We need the supports that hold a delivery robot's load deck above its chassis. Four of them stand on a rectangle of 200 x 467 mm, inside a hollow neck that also holds the electronics.

Take the chassis pad as the datum. It is a milled face 25 mm across with a 9 mm hole through 6 mm of aluminium, reachable from below. The deck's cast boss lies 76 mm higher; its face is 22.5 mm across, with a 9.6 mm hole through 6 mm, reachable from above.

Deck, rack and goods weigh about 3,400 N. Allow 2,000 N on one support when the load sits in a corner, and 95 N sideways in a stop. The robot works indoors in dry rooms. We build 8,000 supports a year.

The deck's boss settles the diameter: at 22 mm the pillar fills its 22.5 mm face without overhanging it.

A plain round bar is enough, so I turn it from free-cutting steel, part it off and face it to 76 mm. Four equal lengths keep the deck from rocking. Each end has an M8 thread 16 mm deep, so one screw from below and one from above hold the joint, and more than 30 mm of solid bar stays between the holes.

The load hardly matters. At a threaded end, 2,000 N on 330 mm² is 6 MPa, and 95 N at 76 mm adds about 7 MPa of bending. Steel is chosen for its threads, which survive repeated removal of the deck.

Both ends are alike, with 0.5 mm chamfers, so the pillar can't be fitted upside down. Zinc plating is enough for dry rooms.

CAD program (OpenSCAD, mm):

```openscad
// Pillar.

$fn = 96;

PITCH = 1.25;  // M8
CORE = 6.8;
PAD_Z = 146;
DECK_RIB_Z = 222;
PILLAR_D = 22;
PILLAR_H = DECK_RIB_Z - PAD_Z;
CHAMFER = 0.5;
eps = 0.5;

// A metric thread so deep, in a hole drilled three pitches deeper.
module tapped(size, depth) {
    r = CORE / 2;
    deep = depth + 3 * PITCH;
    rotate_extrude()
        polygon([
            [0, -eps],
            [size / 2, -eps],
            [size / 2, depth],
            [r, depth],
            [r, deep],
            [0, deep + r * tan(31)]
        ]);
}

module pillar() {
    r = PILLAR_D / 2;
    difference() {
        rotate_extrude()
            polygon([
                [0, 0],
                [r - CHAMFER, 0],
                [r, CHAMFER],
                [r, PILLAR_H - CHAMFER],
                [r - CHAMFER, PILLAR_H],
                [0, PILLAR_H]
            ]);
        tapped(8, 16);
        translate([0, 0, PILLAR_H])
            rotate([180, 0, 0])
                tapped(8, 16);
    }
}

pillar();
```
